On a tow tractor, a 3 kg sensor mast stands on this part, between two side plates whose inner faces are 220 mm either side of the centreline. Someone may push the mast's top with 100 N, 560 mm above the deck, and the sensor should hardly tilt. The part rests on a 5 mm cross wall; from that wall's front face, the mast's axis is 28 mm to the rear, and its foot takes four M8 screws, 36 mm either side at 18 and 64 mm. Three fuse holders with M5 screws share the surface: one at 48 mm, 108 and 204 mm to the right; one at 58 mm, 128 and 192 mm to the left; one 71 mm to the right, at 15 and 71 mm. It is under cover. We need 100 a year.

Tilt decides this plate, not strength. The push brings 100 N × 560 mm = 56 Nm. The front edge is welded to the cross wall and the ends to the side plates, but the rear edge is free, so the plate twists.

As a strip 80 mm wide, with 28 Nm going to each side, 8 mm of steel twists by 28,000 × 170 / (80,000 × 12,800) = 0.00465 rad, or 0.27°, even without the wall's help. That is 2.6 mm at the mast's top. A 5 mm plate would twist four times as much.

The 8 mm also gives the mast's M8 screws a full diameter of thread, so they need no nuts underneath. Each screw sees about 56 / 0.046 / 2 = 610 N.

It is a plain rectangle of 440 × 80 mm in S235, cut by laser and tapped. The depth of 80 mm leaves 9 mm behind the rearmost fuse screw.

The part in CadQuery (millimetres):

```python
"""Mast deck. x runs to the left from the centreline, y to the rear, z up from the underside; the cross wall's front face is at y = 612."""

import cadquery as cq

PLATE = 8
SIDE_X = 220
MID_WALL_Y = 612
MAST_DECK_END = 692
MAST_Y = 640
MAST_SCREWS = [(x, y) for x in (-36, 36) for y in (-10, 36)]
FUSE_AT, BRANCH_AT, CHARGE_FUSE_AT = (-156, 660), (-71, 655), (160, 670)  # middles of the three fuse holders
EARS = {"Fuse": 96, "Branch fuse": 56, "Charge fuse": 64}


def pair(at, spacing):
    return [(at[0] + side * spacing / 2, at[1]) for side in (-1, 1)]


deck = (
    cq.Workplane("XY")
    .box(2 * SIDE_X, MAST_DECK_END - MID_WALL_Y, PLATE, centered=(True, False, False))
    .translate((0, MID_WALL_Y, 0))
    .pushPoints([(x, MAST_Y + y) for x, y in MAST_SCREWS])
    .circle(8 / 2)
    .cutBlind(PLATE)
    .pushPoints(pair(FUSE_AT, EARS["Fuse"]) + pair(CHARGE_FUSE_AT, EARS["Charge fuse"]) + [at[::-1] for at in pair(BRANCH_AT[::-1], EARS["Branch fuse"])])
    .circle(5 / 2)
    .cutBlind(PLATE)
)

result = deck
```
